Steel tone bars of a toy xylophone lie across two wooden rails. Each rail needs a soft layer, so that the bars ring instead of rattling.

- The rail's top is 12 mm wide and 105 mm long. It falls 6° outward, and the bars must touch only its inner edge.
- Five 3 mm steel pins rise from the rail's centre line, one at mid-length and the others 21.05 and 42.1 mm to each side of it.
- The pins' heads stand 6.2 mm above the rail's inner edge. Each bar is 4.1 mm high and must stay loose under them.
- Children hit the bars hard with a wooden mallet.
- Two per toy, 40,000 a year.

Between rail and pin head there are 6.2 mm, and the bar takes 4.1, so 2.1 mm is left. A layer 1.5 mm thick leaves the bar 0.6 mm of freedom. A 2 mm layer would leave almost none, and the heads would damp the note.

Felt is soft enough to let the bar vibrate, and it keeps steel off wood. It takes the rail's full size, 12 x 105 mm, so its inner edge lies exactly where the bars should rest.

Five 3.8 mm holes clear the 3 mm pins by 0.4 mm all round, which lets the strip be laid on by hand before the pins go in. They leave 4.1 mm of felt on each side, enough to stay whole while it is handled. A steel-rule die cuts the outline and holes in one stroke, and the strip is glued down.

CAD program (CadQuery, mm):

```python
"""Felt strip."""

from math import cos, radians
import cadquery as cq

RAIL_SPLAY = 4
RAIL_L = 105
RAIL_W = 12
FELT_T = 1.5
BAR_PITCH = 21
BAR_LENGTHS = (93, 88, 83, 80.5, 76)
BAR_V = [(k - 2) * BAR_PITCH for k in range(len(BAR_LENGTHS))]
BAR_HOLE = 3.8
RAIL_PINS = [(0, v / cos(radians(RAIL_SPLAY))) for v in BAR_V]

result = (
    cq.Workplane("XY")
    .rect(RAIL_W, RAIL_L)
    .extrude(FELT_T)
    .faces(">Z")
    .workplane(origin=(0, 0, FELT_T))
    .pushPoints(RAIL_PINS)
    .hole(BAR_HOLE)
)
```
